Design the rear cover of a small hollow servo motor. It carries the rear bearing, which alone fixes the shaft lengthwise against a 60 N spring, and the brake is screwed to its back.

Distances are from the motor housing's rear face, plus to the rear:
- Housing: 50 mm bore, four M3 threads on a 58 mm circle. The stator inside ends at −4, and the root of its connector, 6 mm wide and 20 to 30 mm from the axis, at −3.
- The assembled motor slides through a 66 mm bore.
- Bearing: 20 × 32 × 7, from −1 to +6.
- Brake: 50 mm across, seated at +7, with three M3 clearance holes on a 42 mm circle and a spigot just under 32 mm, 1 mm high. It holds 0.32 N m.
- The stator's connector, 15 mm wide, passes to the rear between 26.6 and 31.4 mm from the axis.
- The stator is bonded in with glue, so it needs an earth point here.

The bearing has to be held both ways, and the brake's spigot already presses on it from behind. So I only need a lip in front: the 32.01 mm seat ends in a 28 mm hole, with 1.5 mm of metal left. The seat is 7.85 mm deep for a 7 mm bearing, and the 1 mm spigot fills the rest. No circlip is needed.

An 8 mm seat, with the cover's back at +7, would not surely clamp the outer ring: a bearing's width may be 0.12 mm under size, and the ring could then shift by that much when a push overcomes the spring. So the back is faced 0.15 mm lower, to +6.85. The seat's depth may come out up to 0.05 mm less than 7.85 mm, but not more. Ring and spigot together measure 7.88 to 8 mm, so the spigot always clamps the ring, with the brake 0.03 to 0.2 mm off the cover.

It is turned from 6061 aluminium. A 49.94 mm spigot, 2.5 mm long, centres it in the housing's bore and stops 1.5 mm short of the stator and 0.5 mm short of its connector's root. The outside is 65.5 mm, so it passes the 66 mm bore without touching.

Four clearance holes take the screws to the housing, and three M3 threads, 6 mm deep, take the brake. The connector gets a notch 18 mm wide, cut from the rim to 24.5 mm from the axis. One more M3 thread, through the plate, holds the stator's earth strap.

CAD program (CadQuery, mm):

```python
"""End bell: the motor's rear cover. The housing's rear face lies at z = -32, and the rear is toward -z."""

import cadquery as cq

LEAD_IN = 0.4  # chamfer on bores, spigots and shaft ends
PLAY = 0.03  # off the spigot's radius
SLIDING = 0.01
PITCH = {3: 0.5}
CLEAR = {3: 3.4}

bearing = (20, 32, 7)
housing = 66
stator = (33, 50, 23)
brake_pcd = 42
HOUSING_FLANGE = 5
BELL = 7
BELL_SPIGOT = 2.5
BRAKE_GAP = 0.15  # from the bell's back to the brake, whose spigot clamps the bearing; tolerance +0.05/0

bell_face = -(HOUSING_FLANGE + stator[2] + 4)
bell_pcd = (stator[1] + housing) / 2
brake_face = bell_face - BELL
rear_bearing = brake_face + 1
earth_at = (0, -bell_pcd / 2)

# The brake's spigot clamps the bearing's outer ring against the lip.
back, top = brake_face + BRAKE_GAP, bell_face + BELL_SPIGOT
lip = rear_bearing + bearing[2]
flange_r = (housing - 0.5) / 2
spigot_r = stator[1] / 2 - PLAY
seat_r = (bearing[1] + SLIDING) / 2
lip_r = (bearing[1] - 4) / 2

# The (r, z) corners of the turned piece, with a lead-in on each square outer corner.
half_section = [
    (flange_r - LEAD_IN, back),
    (flange_r, back + LEAD_IN),
    (flange_r, bell_face - LEAD_IN),
    (flange_r - LEAD_IN, bell_face),
    (spigot_r, bell_face),
    (spigot_r, top - LEAD_IN),
    (spigot_r - LEAD_IN, top),
    (lip_r + LEAD_IN, top),
    (lip_r, top - LEAD_IN),
    (lip_r, lip + LEAD_IN),
    (lip_r + LEAD_IN, lip),
    (seat_r, lip),
    (seat_r, back + LEAD_IN),
    (seat_r + LEAD_IN, back),
]
piece = cq.Workplane("XZ").polyline(half_section).close().revolve(360, (0, 0), (0, 1))

rear = cq.Workplane("XY", origin=(0, 0, back))
screw_holes = rear.polarArray(bell_pcd / 2, 45, 360, 4).circle(CLEAR[3] / 2).extrude(BELL + 0.5)
brake_screws = (
    rear.polarArray(brake_pcd / 2, 0, 360, 3).circle(3 / 2).extrude(6)
    .union(rear.polarArray(brake_pcd / 2, 0, 360, 3).circle((3 - PITCH[3]) / 2).extrude(6 + 3 * PITCH[3]))
)
earth_screw = rear.center(*earth_at).circle(3 / 2).extrude(BELL + 1.2)

notch_start, notch_end = -housing / 2 - 6, 0.5 - stator[1] / 2
socket_notch = (
    cq.Workplane("XY")
    .box(notch_end - notch_start, 18, BELL + BELL_SPIGOT + 1, centered=False)
    .edges("|Z").fillet(3)
    .translate((notch_start, -9, back - 0.65))
)

result = piece.cut(screw_holes).cut(brake_screws).cut(earth_screw).cut(socket_notch)
```
